When the customer carries a robot vacuum's dust bin to the waste, dirt falls back out of its mouth. Give me a valve that opens with the air stream and shuts by itself when the fan stops.

Datum: the bin's inner front wall, which is flat and almost upright; heights from the mouth's lower edge.

- Mouth: 100 wide, 13 high.
- Wall above the mouth: free up to 21, where the lid begins.
- Wall below the mouth: free for 13. Beside it: free for 20 on each side.
- Behind the wall: 11.9 free, then the filter, which hangs from the lid and ends at a height of 11.6. Under it the bin is free.

The fan can pull 1,200 Pa, but the valve should yield to a small part of that. Crumbs and grit fly through it, and the bin gets rinsed. One per robot, 100,000 a year.

A hinged plate would need a pin and a spring, and grit would jam both. A rubber sheet that hangs from its upper edge is door, hinge and spring in one, so the part is a die-cut rectangle of nitrile rubber.

It is 104 × 20 mm. The top 5 mm is glued to the wall above the mouth, 13 mm covers the opening, and 2 mm overlaps below and at each side, so the sheet rests on the wall and cannot be blown outward through the mouth.

The thickness, 0.5 mm, sets how easily it opens. With a stiffness of about 5 MPa, 50 Pa bends the free 15 mm by roughly 6 mm, a small share of what the fan can pull. At 40° its edge stands about 10 mm from the wall and 10 mm below the filter's underside, so it swings clear.

The corners are rounded by 1 mm.

The model, in build123d:

```python
"""Inlet flap. Hangs inside the bin's mouth from its upper edge.

Drawn lying flat: x runs up the wall, with 0 at the flap's top edge, 18 above the mouth's lower edge; z runs from the wall into the bin.
"""

from build123d import *

DRAFT = 1
RIB_DRAFT = 0.6
MOUTH_W = 100
MOUTH_H = 13
ADD = Mode.ADD


def anticlockwise(points):
    area = sum(x0 * y1 - x1 * y0 for (x0, y0), (x1, y1) in zip(points, [*points[1:], points[0]]))
    return list(points) if area > 0 else list(reversed(points))


def outline(points, plane=Plane.XY, corner=0):
    with BuildSketch(plane) as sketch:
        Polygon(*anticlockwise(points), align=None)
        if corner:
            fillet(sketch.vertices(), corner)
    return sketch.sketch


def tapered(sketch, height, draft=DRAFT, mode=ADD, both=False):
    """Extrudes a sketch along +x, -y or +z, its sides leaning in by the draft; both: mirrored across y = 0 too."""
    solids = []
    for face in sketch.faces():
        way = face.normal_at()
        way *= 1 if (way.X - way.Y + way.Z) * height > 0 else -1
        solid = Solid.extrude(face, way * abs(height))
        if draft:
            sides = [f for f in solid.faces() if abs(f.normal_at().dot(way)) < 0.5]
            solid = solid.draft(sides, Plane(face.center(), z_dir=way), draft)
        solids += [solid, solid.mirror(Plane.XZ)] if both else [solid]
    add(solids, mode=mode)


def prism(points, z0, z1, draft=RIB_DRAFT, mode=ADD, both=False, corner=0):
    """An outline at z0 that narrows toward z1."""
    tapered(outline(points, Plane.XY.offset(z0), corner), z1 - z0, draft, mode, both)


def block(x0, x1, y0, y1, z0, z1, draft=RIB_DRAFT, mode=ADD, both=False, corner=0):
    prism([(x0, y0), (x1, y0), (x1, y1), (x0, y1)], z0, z1, draft, mode, both, corner)


with BuildPart() as flap:
    block(-MOUTH_H - 7, 0, -MOUTH_W / 2 - 2, MOUTH_W / 2 + 2, 0, 0.5, 0, corner=1)

result = flap.part
```
